The front of a quadcopter needs one part that takes knocks, holds the pilot's camera and carries a radio antenna. Datum: middle of the four motors at floor level, nose toward -y, mm.

- Standoffs 5 mm across at (±16.5, -55.2), z = 10.5 to 32.5. They can be inserted last.
- An M3 thread above (0, -49) takes a screw from below, head 1.65 mm high. The frame fills z = 3.5 to 10.5 and reaches forward to y = -64.
- On the standoffs lies the top plate, z = 32.5 to 34.5, which reaches forward to y = -60. The cradle on top of it reaches to y = -67.6.
- Camera: 19 mm wide, pivoting on M2 side threads at y = -60.8, z = 26. It tilts from level to 30° up, held by friction, with stops. Its 17 mm lens reaches 18.5 mm ahead of the pivot at the rim and 19.7 mm at the domed glass.
- Antenna: hub 2.4 mm thick, arms along y = -70.2, z = 6.6, held by a 2.5 mm cable tie.
- Load: 100 N rearward at the foremost point, z = 3.5.
- 300 a year.

One powder-printed piece in PA12 joins skid, camera cheeks and antenna slot without tooling.

Two 5.3 mm bores, 21.7 mm long, slip over the standoffs and pass the frontal load into them. The force acts 18.15 mm below the bores' middle, so peak pressure is (50 / 21.7 + 6 × 908 / 21.7²) / 5 = 2.8 MPa. The 3.5 mm skid runs back under the frame to its screw, whose head is sunk 1.8 mm.

The camera bay is 23 mm wide. A conical pad on each side narrows it to 19.3 mm at the pivot and leaves 2.85 mm of cheek under the screw. Each screw's counterbore opens into the standoff bore behind it, which avoids a sliver of wall. The bay's mouth flares forward round the lens.

A saddle below the lens stops the tilt at both ends. The antenna's hub slides into a slot from behind, and two holes behind it take the tie. Two horns rise to 36.6 mm.

Powder printing can stray by 0.3 mm, so three gaps have that much play; at the bare size of what goes into them, the parts could jam. The slot is 2.7 mm high for the 2.4 mm hub, the pads stand 19.3 mm apart for the 19 mm camera, and skid and cheeks leave 7.3 mm for the 7 mm frame. The slot's play lies below the hub, which keeps the lip above it 1.2 mm thick; the frame's play lies above the frame, so that the skid still bears on it from below. A wave washer under each camera screw's head keeps the friction in spite of the play.

The part in CadQuery (millimetres):

```python
"""Nose. Skid, cheeks and horns in one print; it slides on from the front, and two standoffs pin it."""

from math import cos, radians, tan
import cadquery as cq

GUARD_T = 3.5
ARM_T = 5
DECK_T = 2
STANDOFF_L = 22
ARM_TOP = GUARD_T + ARM_T
FLOOR = ARM_TOP + DECK_T  # top of the bottom plate
CEILING = FLOOR + STANDOFF_L  # underside of the top plate
ROOF = CEILING + DECK_T
PRINT_PLAY, M2_PRINTED, M3_PRINTED = 0.3, 2.4, 3.4
POST_X, POST_NOSE = 16.5, -55.2
NUT_NOSE = -49
STANDOFF_D = 5
WINDOW_X = 11.5
NOSE_X, NOSE_CORNER, NOSE_TIP, SKID_KNEE, SKID_END = 20, -75, -82, -65.5, -42.5
NOSE_BACK, NOSE_LIP, HORN_TOP, HORN_TIP, CRADLE_TIP = -64.3, 9, 36.8, -76.3, -67.6
SLEEVE_BORE, SLEEVE_R, HEAD_SINK_D, HEAD_SINK = STANDOFF_D + PRINT_PLAY, 4.3, 6, 1.8
DIPOLE_Y = -70.2
DIPOLE_Z = 6.6
DIPOLE_HUB = 2.4
SKID_TIE_Y, SKID_TIE_X, SKID_TIE_HOLE = -65.5, 4.4, 1.8
SADDLE_FOOT = -75  # on solid skid, ahead of the dipole's slot
PIVOT_Y = -60.8
PIVOT_Z = 26
TILT_MAX = 30
CHEEK_SEAT = 12.5
CAMERA_W = 19
CAMERA_FRONT = -2
LOCK_RING_D = 13.5
SEAT_WINDOW = 3.6  # opens each pivot screw's counterbore into the standoff's bore behind it, so that no wall between them is under 1
TIE_W = 2.5
TIE_T = 0.9
SIDES = (-1, 1)
POSTS = [(a * POST_X, POST_NOSE) for a in SIDES]


def symmetric(half):
    """The closed outline from the corners of its +x half."""
    points = half + [(-x, y) for x, y in reversed(half) if x]
    return points + points[:1]


def prism(corners, half_width):
    """The outline (y, z) seen from the side, extruded to both sides of the centre line."""
    return cq.Workplane("YZ").polyline(corners).close().extrude(half_width, both=True)


def stop(z):
    return (PIVOT_Y + CAMERA_FRONT / cos(radians(TILT_MAX)) - (PIVOT_Z - z) * tan(radians(TILT_MAX)), z)


def mouth(low, mid, top):
    outline = symmetric([(low, NOSE_LIP), (mid, 21), (top, 40)])
    return cq.Sketch().polygon(outline).vertices("<Y").fillet(2).reset()


front = [(0, NOSE_TIP), (NOSE_X, NOSE_CORNER)]
back, slot_low, slot_top = POST_NOSE + SLEEVE_R, DIPOLE_Z - DIPOLE_HUB / 2 - PRINT_PLAY, DIPOLE_Z + DIPOLE_HUB / 2
pad_x = (CAMERA_W + PRINT_PLAY) / 2  # face of each pad beside the camera

saddle = prism(
    [
        (SKID_TIE_Y - 2.3, NOSE_LIP - 1),
        (SKID_TIE_Y - 2.3, PIVOT_Z - 11),
        stop(PIVOT_Z - 9),
        stop(PIVOT_Z - 4.5),
        (PIVOT_Y - 8.4, PIVOT_Z - 4.5),
        (SADDLE_FOOT, NOSE_LIP - 1),
    ],
    5.6,
).cut(
    cq.Workplane("XZ", origin=(0, PIVOT_Y, PIVOT_Z)).circle(LOCK_RING_D / 2).extrude(15, both=True)
)

part = (
    cq.Workplane("XY")
    .polyline(symmetric(front + [(NOSE_X, back)])[:-1])
    .close()
    .extrude(HORN_TOP)
    .edges("|Z")
    .filter(lambda e: e.Center().y < NOSE_CORNER + 0.1)
    .fillet(0.5)
    .edges("|Z and >Y")
    .fillet(3.5)
)

# Seen from the side: room for arm and plate, the dipole's slot, the step under top plate and cradle, the horns
part = (
    part.cut(prism([(0, -1), (NOSE_BACK, -1), (NOSE_BACK, FLOOR + PRINT_PLAY), (0, FLOOR + PRINT_PLAY)], 30))
    .cut(
        prism(
            [
                (0, slot_low),
                (DIPOLE_Y - DIPOLE_HUB / 2, slot_low),
                (DIPOLE_Y - DIPOLE_HUB / 2, slot_top),
                (0, slot_top),
            ],
            30,
        )
    )
    .cut(
        prism(
            [
                (0, CEILING),
                (-60.3, CEILING),
                (-60.3, ROOF),
                (CRADLE_TIP - PRINT_PLAY, ROOF),
                (HORN_TIP, HORN_TOP - 0.2),
                (HORN_TIP, 20),
                (NOSE_TIP, NOSE_LIP + 0.5),
                (NOSE_TIP, 45),
                (0, 45),
            ],
            30,
        )
    )
)

# The camera's bay, and its mouth that flares to the front
bay = (
    cq.Workplane("XZ", origin=(0, back + 1, 0))
    .center(0, (NOSE_LIP + 45) / 2)
    .rect(2 * WINDOW_X, 45 - NOSE_LIP)
    .extrude(40)
    .edges("|Y and <Z")
    .fillet(3)
)
flare = (
    cq.Workplane("XZ", origin=(0, NOSE_BACK - 1, 0))
    .placeSketch(
        mouth(10.5, 11.3, 11.3),
        mouth(12.5, 17.5, 15).moved(cq.Location(cq.Vector(0, 0, NOSE_BACK - 1 - NOSE_TIP))),
    )
    .loft(ruled=True)
)
part = part.cut(bay).cut(flare)

for a in SIDES:  # facets under the horns
    facet = cq.Plane(
        origin=(a * (NOSE_X - 0.9), HORN_TIP, HORN_TOP),
        xDir=(0.79, a * 0.6, 0),
        normal=(a * 0.6, -0.79, -0.1),
    )
    part = part.cut(cq.Workplane(facet).rect(44, 44).extrude(6))

skid = (
    cq.Workplane("XY")
    .polyline(symmetric(front + [(NOSE_X, SKID_KNEE), (0, SKID_END)])[:-1])
    .close()
    .extrude(GUARD_T)
    .edges("|Z")
    .filter(lambda e: e.Center().y < NOSE_CORNER + 0.1)
    .fillet(0.5)
    .edges("|Z")
    .filter(lambda e: abs(e.Center().y - SKID_KNEE) < 0.1)
    .fillet(2)
    .edges("|Z and >Y")
    .fillet(4.5)
)
part = part.union(skid)
part = part.union(saddle)  # under the lens, it ends the camera's tilt both ways

for a in SIDES:
    pad = cq.Solid.makeCone(
        2.8, 4.8, WINDOW_X - pad_x, cq.Vector(a * pad_x, PIVOT_Y, PIVOT_Z), cq.Vector(a, 0, 0)
    )
    screw = cq.Workplane("YZ", origin=(a * pad_x, PIVOT_Y, PIVOT_Z)).circle(M2_PRINTED / 2).extrude(a * NOSE_X)
    head = cq.Workplane("YZ", origin=(a * CHEEK_SEAT, PIVOT_Y, PIVOT_Z)).circle(2.6).extrude(a * NOSE_X)
    part = part.union(cq.Workplane(obj=pad)).cut(screw).cut(head)

part = part.cut(
    cq.Workplane("XY", origin=(0, 0, FLOOR)).pushPoints(POSTS).circle(SLEEVE_BORE / 2).extrude(STANDOFF_L)
)
part = part.cut(
    cq.Workplane("XZ", origin=(0, PIVOT_Y, PIVOT_Z))
    .pushPoints([(x, 0) for x, _ in POSTS])
    .circle(SEAT_WINDOW / 2)
    .extrude(PIVOT_Y - POST_NOSE)
)

nut = cq.Workplane("XY", origin=(0, NUT_NOSE, 0))
part = part.cut(nut.circle(M3_PRINTED / 2).extrude(HORN_TOP))
part = part.cut(
    cq.Workplane("XY", origin=(0, NUT_NOSE, 0)).circle(HEAD_SINK_D / 2).extrude(HEAD_SINK)
)

ties = [(a * (SKID_TIE_X + (SKID_TIE_HOLE - TIE_T) / 2), SKID_TIE_Y) for a in SIDES]
part = (
    part.cut(cq.Workplane("XY").pushPoints(ties).rect(SKID_TIE_HOLE, TIE_W + 0.1).extrude(NOSE_LIP + 1))
    .cut(cq.Workplane("XY").pushPoints(ties).circle(TIE_W / 2 + 0.7).extrude(TIE_T + 0.1))
    .cut(cq.Workplane("XY", origin=(0, SKID_TIE_Y, 0)).rect(2 * SKID_TIE_X, TIE_W + 0.1).extrude(TIE_T + 0.1))
)

result = part
```
